This plate closes the back of a manipulator's turning head, between two upright steel cheeks that are 12 mm thick, 650 mm high, 210 mm deep at the foot and 298 mm apart, standing on a common foot plate. Hoses pass through it into a cabinet behind, in a bought oval grommet of 130 x 46 mm centred 183 mm above the foot, and it must keep the cheeks square when an operator shoves the arm sideways with some 300 N, 475 mm above the foot. One goes into each machine, 60 a year.

On their own the two cheeks resist a sideways shove only through their 12 mm thickness: 2 x 210 x 12³ / 12 = 60,000 mm⁴. At 300 N they would give nearly 1 mm at the pivots, which the long arm multiplies. An 8 mm plate standing across them has 16 million mm⁴, even at the height of the hose window, so the sideways bending is practically gone.

The plate fills the whole opening, 298 x 650 mm, and is welded to both cheeks and the foot. That also holds the cheeks' spacing while the head cools.

S235 laser cut needs no machining here. The window is a plain slot to the grommet's size. Its edge and the top edge are broken by 0.5 mm on both faces, because hoses and hands meet them. The other edges vanish in weld seams and stay as cut.

CAD program (build123d, mm):

```python
"""Back plate."""

from build123d import *

EDGE = 0.5
FLANGE_T = 20
SPINDLE_FLANGE_Z = 1685
HEAD_Z = SPINDLE_FLANGE_Z + FLANGE_T
HEAD_FOOT_T = 20
CHEEK_Z = HEAD_Z + HEAD_FOOT_T
CHEEK_TOP = 2375
CHEEK_IN = 149
BACK_T = 8
WINDOW, WINDOW_Z = (130, 46), 1908  # hose way from head to cabinet

with BuildPart() as part:
    with BuildSketch():
        Rectangle(2 * CHEEK_IN, CHEEK_TOP - CHEEK_Z, align=(Align.CENTER, Align.MIN))
        with Locations((0, WINDOW_Z - CHEEK_Z)):
            SlotOverall(*WINDOW, mode=Mode.SUBTRACT)
    extrude(amount=BACK_T)
    chamfer([e for face in part.faces().filter_by(Plane.XY) for e in face.edges() if e.center().Y > 1 and abs(e.center().X) < CHEEK_IN - 1], EDGE)  # top and window; the other edges lie in seams

result = part.part
```
